A plastic solvent pipe crosses the front of our pump bay from left to right and needs a support at one of its unions. The support stands on a 3 mm stainless tray that can be drilled and tapped where you like.

Take the pipe's axis and the right-hand face of the tightened union nut as datum. The tray's top is 92 mm below the axis. The nut is 32 mm in diameter and 28 mm long. To undo the union it must turn, then slide 12 mm to the right, where it meets the next nut. The whole pipe run comes out toward the front, with the support left in place.

There is 55 mm of room in front of the axis and 60 mm behind. The support carries about 0.3 kg of filled pipe, so 3 N, and steadies it against a pump at 150 strokes a minute. Expect drips and vapour of isopropanol and PGMEA at 15 to 40 °C. 60 a year.

The support has to hold a nut that still turns, slides and leaves toward the front. An open cradle does that.

- **Material and process:** 12 mm polypropylene sheet, which stands drips of both solvents. The whole outline lies in one plane, so it is routed flat; only the two foot holes are drilled from the edge.
- **Cradle:** a slot 32.2 high for the 32 mm nut, round at the back and open at the front. Its lips reach 9 mm in front of the axis, so they hold the nut from above and below.
- **Place along the pipe:** from 8 mm left to 4 mm right of the nut's face. The tight nut has 8 mm in the cradle, and the slid-back nut fills all 12.
- **Foot:** 70 long and 8 thick, with 5.5 mm holes 22 mm in front of the axis and 34 mm behind. The front screw clears the nut's 16 mm radius, so a driver reaches it from above.

The model, in OpenSCAD:

```openscad
// Pipe post. It cradles a union's nut, which turns and slides in it.
// Origin: on the tray's top, under the pipe's axis, 2 mm left of the tight nut's right-hand face.
// x runs to the right, y to the rear, z up. TRAY_Z and RUN_Z are heights above the floor.

$fn = 96;

TRAY_Z = 145;
NUT_D = 32;
RUN_Z = 237;
WALL = 12;
eps = 0.01;

PIPE_POST_SCREWS = [[0, -22], [0, 34]];

rise = RUN_Z - TRAY_Z;
back = NUT_D / 2 + 9;
front = -9;
top = rise + 30;
foot = 8;

// Upright holes from z downward.
module holes(d, places, z, depth) {
    for (p = places)
        translate([p[0], p[1], z - depth - eps])
            cylinder(d = d, h = depth + 2 * eps);
}

// Foot and upright, with fillets where they meet.
module outline() {
    offset(r = -3.5) offset(delta = 3.5) {
        translate([-29, 0]) square([70, foot]);
        hull() {
            translate([front, 0]) square([back - front, foot]);
            for (y = [front + 3, back - 3])
                translate([y, top - 3]) circle(r = 3);
        }
    }
}

// The nut's cradle, open to the front.
module slot() {
    hull()
        for (y = [-20, 0])
            translate([y, rise]) circle(d = NUT_D + 0.2);
}

difference() {
    rotate([90, 0, 90])
        linear_extrude(WALL, center = true)
            difference() {
                outline();
                slot();
            }
    holes(5.5, PIPE_POST_SCREWS, foot, foot);
}
```
